- Two of these squeeze the top yoke of a reactor core, one in front and one behind. They are also what the unit is lifted by.
- Both must be the same part. Yearly need: 1,200.
- Datum: the middle bolt. M8 bolts at x = -100, 0 and 100 on one level line, in sleeves of 10 mm outside diameter, 5 kN each.
- It bears on three flat plates, 46 mm wide, centred on the bolts and ending 17 mm above them.
- The yoke ends at x = ±125. The cabinet leaves room to x = ±170.
- A sling has two hooks, up to 12 mm thick, which should pull at opposite corners of the unit.
- Lifting load: half of 55 kg, doubled for snatch, so 540 N a hook.
- Indoor cabinet air at 40 °C.

A flat strip does both jobs, so I laser-cut it from 3.04 mm S355 and zinc plate it. It is 34 mm high, level with the ends of the plates that it presses on.

Only one end is extended, by 26 mm past the yoke. The same part turned round at the rear puts its ear at the opposite corner, so two hooks lift across the middle.

The ear has an upright slot, 14 x 25, for the 12 mm hook. It starts 6 mm beyond the yoke's end and leaves 6 mm of steel outside it.

The strip over the slot is thinnest at its crown, 4.5 mm. Taken as a beam on two supports, 540 N x 14 / 4 over 10.3 mm³ gives 184 MPa, about half of S355's yield.

Bolt holes are 10.5 mm, to pass the sleeves.

The part in FreeCAD (millimetres):

```python
"""Top clamp."""

import FreeCAD as App
import Part
from FreeCAD import Vector

PITCH = 100                 # leg to leg
LEG_W = 50
YOKE_L = 2 * PITCH + LEG_W
LEGS = (-PITCH, 0, PITCH)
SHEET = 3.04                # 11 gauge
CLAMP_H = 34
EAR = 26                    # the clamp's lifting end, beyond the yoke
LIFT_W, LIFT_L = 14, 25     # takes the hook or shackle of a sling
CORNER_R = 1
BOLT_HOLE = 10.5

clamp = Part.makeBox(YOKE_L + EAR, CLAMP_H, SHEET, Vector(-YOKE_L / 2, -CLAMP_H / 2, 0))
corners = [e for e in clamp.Edges if e.BoundBox.ZLength > SHEET / 2]
clamp = clamp.makeFillet(CORNER_R, corners)

holes = [Part.makeCylinder(BOLT_HOLE / 2, SHEET + 2, Vector(x, 0, -1)) for x in LEGS]

x = (YOKE_L + EAR) / 2
r = LIFT_W / 2
y = LIFT_L / 2 - r
slot = Part.Wire([
    Part.LineSegment(Vector(x + r, -y, -1), Vector(x + r, y, -1)).toShape(),
    Part.Arc(Vector(x + r, y, -1), Vector(x, y + r, -1), Vector(x - r, y, -1)).toShape(),
    Part.LineSegment(Vector(x - r, y, -1), Vector(x - r, -y, -1)).toShape(),
    Part.Arc(Vector(x - r, -y, -1), Vector(x, -y - r, -1), Vector(x + r, -y, -1)).toShape(),
])
lift = Part.Face(slot).extrude(Vector(0, 0, SHEET + 2))

result = clamp.cut(holes + [lift])
Part.show(result)
```
